- Anchors the lower end of a flat stay that steadies the radiator of a generator set. One stands on each side; 800 a year.
- It stands on the top of a folded steel cross member, 160 wide. The member's edges are rounded for the first 10 mm.
- The stay is 6 thick and 60 wide, with a 13.5 hole for M12. Its hole lies 60 above the member's top and 35 in from the member's edge. Its outer face is 560 from the set's centre plane.
- From the hole the stay rises at 68° to the horizontal, leaning over the member.
- Load: the wet cooling pack is taken as 250 kg, centred 0.8 m above its feet. Braking at 0.8 g, held by two stays at a lever of 0.92 m, gives 0.85 kN along each stay, pull or push.
- Engine room of an outdoor canopy, damp and shaking.

The lug holds one bolt 60 mm above a cross member, against 0.85 kN either way. A flat piece of 6 mm S235 does that. It is cut from plate in one pass, welds to the skid and has no hand, so one shape serves both sides.

The hole is only 35 mm from the member's edge, and 10 mm of that is bend. The foot therefore stops 22 mm behind the hole and runs 70 mm the other way, which gives 92 mm of weld on flat metal.

The stay lies against the lug's face, so its pull acts 6 mm beside the lug's middle: 850 x 6 = 5.1 N m. Beside the hole 45 mm of plate is left, with 45 x 6² / 6 = 270 mm³. That makes 19 MPa in bending and 3 MPa in direct pull, far below the yield point of 235 MPa.

Above the hole 19 mm of metal remains, and the upper corners are rounded to 15 mm.

CAD program (build123d, mm):

```python
"""Stay lug. The origin is the middle of its hole, halfway through the plate: the cross member's top lies at z = -60 and its near edge at x = -35."""

import math
from build123d import *

CUT = Mode.SUBTRACT
DECK = 370  # top of the skid
STAY_FOOT = (2355, 430)
STAY_T = 6
CLEARANCE = {2.9: 3.2, 3: 3.4, 3.5: 4.5, 4.2: 4.5, 4.8: 5.5, 5: 5.5, 6: 6.6, 6.3: 7, 8: 9, 10: 11, 12: 13.5, 16: 17.5}


def spot(axis, u, v, w):
    """The point at w along an axis; u and v are the other two of x, y, z in their order."""
    return Vector({"X": (w, u, v), "Y": (u, w, v), "Z": (u, v, w)}[axis])


def across(axis, w):
    return {"X": Plane.YZ.offset(w), "Y": Plane.XZ.offset(-w), "Z": Plane.XY.offset(w)}[axis]


def route(points, radii, closed=False):
    """Straight lines through the points, each corner rounded by its radius."""
    points, stops = [Vector(p) for p in points], []
    for k, (p, r) in enumerate(zip(points, radii)):
        if not r or not closed and k in (0, len(points) - 1):
            stops.append([p])
            continue
        a, b = (points[k - 1] - p).normalized(), (points[(k + 1) % len(points)] - p).normalized()
        half = math.radians(a.get_angle(b)) / 2
        stops.append([p + a * (r / math.tan(half)), p + (a + b).normalized() * (r / math.sin(half) - r), p + b * (r / math.tan(half))])
    edges = []
    for here, onward in zip(stops, stops[1:] + stops[:1] * closed):
        if len(here) == 3:
            edges.append(Edge.make_three_point_arc(*here))
        if (onward[0] - here[-1]).length > 1e-6:
            edges.append(Edge.make_line(here[-1], onward[0]))
    return Wire(edges)


def outline(*points):
    """A sketch through (u, v) or (u, v, corner radius)."""
    return Face(route([p[:2] for p in points], [p[2] if len(p) > 2 else 0 for p in points], closed=True))


def discs(d, places=((0, 0),)):
    return [Face(Wire.make_circle(d / 2, Plane((u, v, 0)))) for u, v in places]


def pad(sketches, axis, start, end, mode=Mode.ADD, at=Location()):
    """Extrudes sketches along an axis."""
    sketches = sketches if isinstance(sketches, list) else [sketches]
    place = at * across(axis, start).location
    way = (at * Pos(spot(axis, 0, 0, end - start))).position - at.position
    add([Solid.extrude(place * s, way) for s in sketches], mode=mode)


with BuildPart() as lug:
    pad(outline((-22, DECK - STAY_FOOT[1]), (70, DECK - STAY_FOOT[1]), (22, 26, 15), (-22, 26, 15)), "Y", -STAY_T / 2, STAY_T / 2)
    pad(discs(CLEARANCE[12]), "Y", -STAY_T, STAY_T, CUT)

result = lug.part
```
